A spring drum that balances a robot's arm swings about 12° either way on two journals, each held by an ear on the frame. Design the ear around the journal's axis. The frame's vertical face lies 65 mm in front of it and is flat over at least 46 mm of its width, with M16 threads 71 mm above and below the axis, 25 mm outward from the ear's inner face and at least 20 mm from the flat's edges. The journal is 50 mm in diameter and enters by 35 mm, in a bronze bush of 60 mm outside diameter and 35.8 mm length that needs grease and stands 0.8 mm out of the ear, to meet the drum's shoulder. The springs pull the drum towards the frame with up to 81 kN, half of it on each ear, at up to 18° from level. Weld spatter and dust surround it. With two per robot, 3,000 are needed a year.

The pull presses the ear onto the frame: 40.5 kN × cos 18° = 39 kN goes straight into the face. Only about 13 kN acts along it, which the friction under two M16 screws holds.

So the ear is a compact block of ductile iron, 50 mm wide, sand-cast with a rounded nose 112 mm across. Its foot is 180 mm high and spreads to the two screws. Its inner edge may overhang the frame's flat by 5 mm, which does no harm: the screws and the middle of the bush lie well inside the flat. The flange under their heads is 33 mm thick.

The bore for the bush is 60 mm wide and 35 mm deep, and ends blind. The closed outer wall keeps spatter and dust off the journal, and takes an M8 grease nipple on the axis. A 3 mm relief behind the bush spreads the grease over the journal's end. The bush then sees 40,500 / (50 × 35) = 23 MPa. Besides the drilled holes, only the foot, the bore and the screw seats are machined.

The part in CadQuery (millimetres):

```python
"""Trunnion ear. The journal's axis is z, and the ear's inner face z = 0; the foot points toward -x, and y is vertical.
TRUNNION (x and z of the journal's axis) and EAR_FACE (x of the frame's face) are places on the robot, whose z is vertical."""

import cadquery as cq

STOCK = 3  # machining allowance on castings
CLEARANCE = {16: 17.5}

TRUNNION = (318, 705)
EAR_FACE = 253
EAR_SPAN = 71
EAR_WIDTH, EAR_FOOT, EAR_SEAT = 50, EAR_FACE - TRUNNION[0], -32
EAR_SCREWS = [(v, EAR_WIDTH / 2) for v in (-EAR_SPAN, EAR_SPAN)]

flange = EAR_SEAT + 2

blank = (
    cq.Workplane("XY")
    .moveTo(EAR_FOOT - STOCK, -90)
    .lineTo(flange - 8, -90)
    .tangentArcPoint((flange, -82), relative=False)
    .lineTo(flange, -62)
    .tangentArcPoint((flange + 6, -56), relative=False)
    .lineTo(1, -56)
    .tangentArcPoint((56, -1), relative=False)
    .lineTo(56, 1)
    .tangentArcPoint((1, 56), relative=False)
    .lineTo(flange + 6, 56)
    .tangentArcPoint((flange, 62), relative=False)
    .lineTo(flange, 82)
    .tangentArcPoint((flange - 8, 90), relative=False)
    .lineTo(EAR_FOOT - STOCK, 90)
    .close()
    .extrude(EAR_WIDTH)
    .faces(">Z")
    .edges()
    .fillet(5)
)

foot = cq.Workplane("YZ", origin=(EAR_FOOT, 0, 25)).rect(260, 130).extrude(-2 * STOCK)

# bush seat with its lead-in chamfer, and the relief behind it
bush_seat = (
    cq.Workplane("XZ")
    .polyline([(0, 0), (31, 0), (30, 1), (30, 35), (27, 35), (27, 38), (0, 38)])
    .close()
    .revolve(360, (0, 0), (0, 1))
)

grease_nipple = cq.Workplane("XY", origin=(0, 0, 35)).circle(8 / 2).extrude(EAR_WIDTH - 35)

screw_seats = (
    cq.Workplane("YZ", origin=(EAR_SEAT, 0, 0))
    .pushPoints(EAR_SCREWS)
    .circle(27 / 2)
    .extrude(20 - EAR_SEAT)
)

screw_holes = (
    cq.Workplane("YZ", origin=(EAR_FOOT, 0, 0))
    .pushPoints(EAR_SCREWS)
    .circle(CLEARANCE[16] / 2)
    .extrude(EAR_SEAT + 4 - EAR_FOOT)
)

result = (
    blank.cut(foot)
    .cut(bush_seat)
    .cut(grease_nipple)
    .cut(screw_seats)
    .cut(screw_holes)
)
```
